- Middle phase of three conductors that take 200 A from a meter's test terminals to a tenant's breaker, through a steel dividing wall.
- Datum: x from the cabinet's left wall, depth from its back, heights down from the meter's centre.
- Test terminal: M8 at x 403, 284 down, face at depth 138.
- Breaker terminal: M8 at x 127.5, 257.5 down, same face.
- Phases A and C cross at 338 to 358 down as well, at depths 104 to 108 and 138 to 142.
- The wall's window, at x 203, spans 244 to 371 down and depths 91 to 155. An insulating barrier there has a slot 5 mm wide, centred at depth 123.
- Insulating combs brace the three conductors against faults.
- 6,000 a year.

Both terminals face forward at the same depth, but phase C already runs straight between them at that depth. This strap therefore has to dip behind it and come forward again at both ends.

It is a U of copper ETP, 20 x 4 mm, which carries 200 A at 2.5 A/mm². The cross run lies at depth 121 to 125, midway between its neighbours, with 13 mm of air to the cross run of each. Phase A's right leg comes closer: it steps forward at 60° just above this strap's upper edge, and leaves 11.4 mm of air there. Both legs then step forward by 17 mm at 45°, between 330 and 313 mm down, above the edge of phase C.

Because both steps lie on the same two lines, one offset on the brake forms them together. Before that the strap is pierced and blanked in one die. It is tinned, then epoxy coated with its bolted ends masked.

The bends have an inside radius of 5 mm, more than the thickness. The 9 mm holes give an M8 bolt room for the stack of tolerances between terminal and breaker.

CAD program (build123d, mm):

```python
"""Feed strap B."""

import math
from build123d import *

T = 1.5  # sheet, and the inside radius of its short bends
FACE = 207  # outer face of the covers
METER_X = 382
BREAKER_X, BREAKER_DZ = 127.5, -186
BLOCK_DZ, BLOCK_PITCH, POLE = -226, 84, 21
BLOCKS = [METER_X + k * BLOCK_PITCH for k in (-1, 0, 1)]
LINE_X, LOAD_X = [x - POLE for x in BLOCKS], [x + POLE for x in BLOCKS]
PAN_HALF = 145.5
SECTION_D = 134
SECTION_T = 4
TERMINAL_Y = 58
STRAP_D, STRAP_W, STRAP_T, STRAP_R, STRAP_END = SECTION_D + SECTION_T, 20, 4, 5, 10
M6_CLEAR = 6.6
M8_CLEAR = 9
JAW_DX = (-36.5, -11, 36.5)
JAW_DZ = 36.5
JAW_SIDE = (-1, 1, 1)
JAW_FOOT = 16.5
JAW_BOLT_DX = [x + side * JAW_FOOT for x, side in zip(JAW_DX, JAW_SIDE)]
SOCKET_FACE = 162
LINK_SLANT_DZ, LINK_STEP_DZ = (-110, -60), -146
BREAKER_POLE = 35
BREAKER_PAD_Y = 71.5
BREAKER_POLES = [BREAKER_X + k * BREAKER_POLE for k in (-1, 0, 1)]
RUN_DZ, RUN_STEP, RUN_BEND_DZ, RUN_SLOPES = -348, 17, -330, (60, 45)  # the three feed straps cross the divider one behind the other
RUN_D = [STRAP_D - k * RUN_STEP for k in (2, 1, 0)]
CUT = Mode.SUBTRACT
UP = (Align.CENTER, Align.CENTER, Align.MIN)


def bent(line, t=T, r=None):
    """Section of a bent sheet: the metal lies to the left of the line, and r is the inside radius of all bends, or a list of them."""
    radii = r if isinstance(r, list) else [r or t] * (len(line) - 2)
    near = [Vector(p) for p in line]
    ways = [(b - a).normalized() for a, b in zip(near, near[1:])]
    lefts = [Vector(-w.Y, w.X) for w in ways]
    far = [p + (a + b) * (t / (1 + a.dot(b))) for p, a, b in zip(near, lefts[:1] + lefts, lefts + lefts[-1:])]
    outside = [a.cross(b).Z > 0 for a, b in zip(ways, ways[1:])]
    with BuildSketch() as section:
        with BuildLine():
            FilletPolyline(*near, radius=[r + t if o else r for r, o in zip(radii, outside)])
            FilletPolyline(*far, radius=[r if o else r + t for r, o in zip(radii, outside)])
            Line(near[0], far[0])
            Line(near[-1], far[-1])
        make_face()
    return section.sketch


def fold_across(line, x0, x1, t=T, r=None, mode=Mode.ADD):
    """Sheet with its bends along X; the line is in Y and Z."""
    extrude(Plane.YZ.offset(x0) * bent(line, t, r), amount=x1 - x0, dir=(1, 0, 0), mode=mode)


def run(rise, angle):
    """Length that a slope takes."""
    return rise / math.tan(math.radians(angle))


def block(xs, ys, zs, mode=Mode.ADD):
    with Locations((sum(xs) / 2, sum(ys) / 2, sum(zs) / 2)):
        Box(abs(xs[1] - xs[0]), abs(ys[1] - ys[0]), abs(zs[1] - zs[0]), mode=mode)


def standing(plane, places, z0, z1):
    return [plane.location * Pos(x, y, z0) * Rot(0 if z1 > z0 else 180, 0, 0) for x, y in places]


def pad(size, z0, z1, places=((0, 0),), r=2, draft=0, mode=Mode.ADD, plane=Plane.XY):
    """Rounded rectangles, full size at z0 and narrowing toward z1 by the draft."""
    with BuildPart() as one:
        with BuildSketch():
            RectangleRounded(*size, r)
        extrude(amount=abs(z1 - z0), taper=draft)
    with Locations(*standing(plane, places, z0, z1)):
        add(one.part, mode=mode)


def pegs(d, z0, z1, places=((0, 0),), draft=0, mode=Mode.ADD, plane=Plane.XY):
    """Rounds, full size at z0 and narrowing toward z1 by the draft."""
    h = abs(z1 - z0)
    with Locations(*standing(plane, places, z0, z1)):
        if draft:
            Cone(d / 2, d / 2 - h * math.tan(math.radians(draft)), h, align=UP, mode=mode)
        else:
            Cylinder(d / 2, h, align=UP, mode=mode)


def holes(d, z0, z1, places=((0, 0),), draft=0, plane=Plane.XY):
    pegs(d, z0, z1, places, draft, CUT, plane)


def windows(size, z0, z1, places=((0, 0),), r=2, draft=0, plane=Plane.XY):
    pad(size, z0, z1, places, r, draft, CUT, plane)


def square_holes(d, z0, z1, places):
    """For the neck of a carriage bolt."""
    windows((d + 0.5, d + 0.5), z0, z1, places, r=0.5)


LOWER_DZ, UPPER_DZ = BLOCK_DZ - TERMINAL_Y, BLOCK_DZ + TERMINAL_Y
PAD_DZ = BREAKER_DZ - BREAKER_PAD_Y


def link_outline(pole_x, jaw_x):
    """A link seen from the front: up from its pole, aslant, and up to its jaw."""
    edge = [(pole_x, UPPER_DZ - STRAP_END), (pole_x, LINK_SLANT_DZ[0]), (jaw_x, LINK_SLANT_DZ[1]), (jaw_x, JAW_DZ + STRAP_END)]
    shift = STRAP_W / 2 * math.tan(math.atan2(pole_x - jaw_x, LINK_SLANT_DZ[1] - LINK_SLANT_DZ[0]) / 2)
    return bent([(x + STRAP_W / 2, y + shift * (0 < k < 3)) for k, (x, y) in enumerate(edge)], STRAP_W, STRAP_R)


def make_line_link(phase):
    """Flat: it passes behind the socket base to the post of the upper jaw."""
    pole_x, jaw_x = LINE_X[phase] - METER_X, JAW_BOLT_DX[phase]
    with BuildPart() as link:
        extrude(Pos(0, 0, STRAP_D) * link_outline(pole_x, jaw_x), amount=STRAP_T, dir=(0, 0, 1))
        holes(M8_CLEAR, 0, FACE, [(pole_x, UPPER_DZ)])
        square_holes(6, 0, FACE, [(jaw_x, JAW_DZ)])
    return link.part


LOAD_LINK_LINE = [(UPPER_DZ - STRAP_END, STRAP_D), (LINK_STEP_DZ, STRAP_D), (LINK_STEP_DZ + run(SOCKET_FACE - STRAP_D, 45), SOCKET_FACE), (STRAP_END - JAW_DZ, SOCKET_FACE)]


def make_load_link(phase):
    """Steps forward over the line links, onto the face of the socket base."""
    pole_x, jaw_x = LOAD_X[phase] - METER_X, JAW_BOLT_DX[phase]
    with BuildPart() as link:
        extrude(link_outline(pole_x, jaw_x), amount=FACE, dir=(0, 0, 1))
        fold_across(LOAD_LINK_LINE, -PAN_HALF, PAN_HALF, STRAP_T, STRAP_R, Mode.INTERSECT)
        holes(M8_CLEAR, 0, FACE, [(pole_x, UPPER_DZ)])
        holes(M6_CLEAR, 0, FACE, [(jaw_x, -JAW_DZ)])
    return link.part


def make_feed_strap(phase):
    """A U from the load pole to the breaker. A and B step back, so that the three cross and the breaker reads A, B, C."""
    x0, x1 = BREAKER_POLES[phase] - STRAP_W / 2, LOAD_X[phase] + STRAP_W / 2
    low, top, depth = RUN_DZ - STRAP_W / 2, PAD_DZ + STRAP_END, RUN_D[phase]
    with BuildPart() as strap:
        with BuildSketch() as outline:
            Polygon((x0, low), (x1, low), (x1, LOWER_DZ + STRAP_END), (x1 - STRAP_W, LOWER_DZ + STRAP_END), (x1 - STRAP_W, low + STRAP_W),
                    (x0 + STRAP_W, low + STRAP_W), (x0 + STRAP_W, top), (x0, top), align=None)
            fillet(outline.vertices(), 2)
        extrude(amount=FACE)
        if depth == STRAP_D:
            block((x0, x1), (low, top), (depth, depth + STRAP_T), Mode.INTERSECT)
        else:
            slope = run(STRAP_D - depth, RUN_SLOPES[phase])
            fold_across([(low, depth), (RUN_BEND_DZ, depth), (RUN_BEND_DZ + slope, STRAP_D), (top, STRAP_D)], x0, x1, STRAP_T, STRAP_R, Mode.INTERSECT)
        holes(M8_CLEAR, 0, FACE, [(LOAD_X[phase], LOWER_DZ), (BREAKER_POLES[phase], PAD_DZ)])
    return strap.part


line_links, load_links, feed_straps = ([make(phase) for phase in range(3)] for make in (make_line_link, make_load_link, make_feed_strap))

result = feed_straps[1]
```
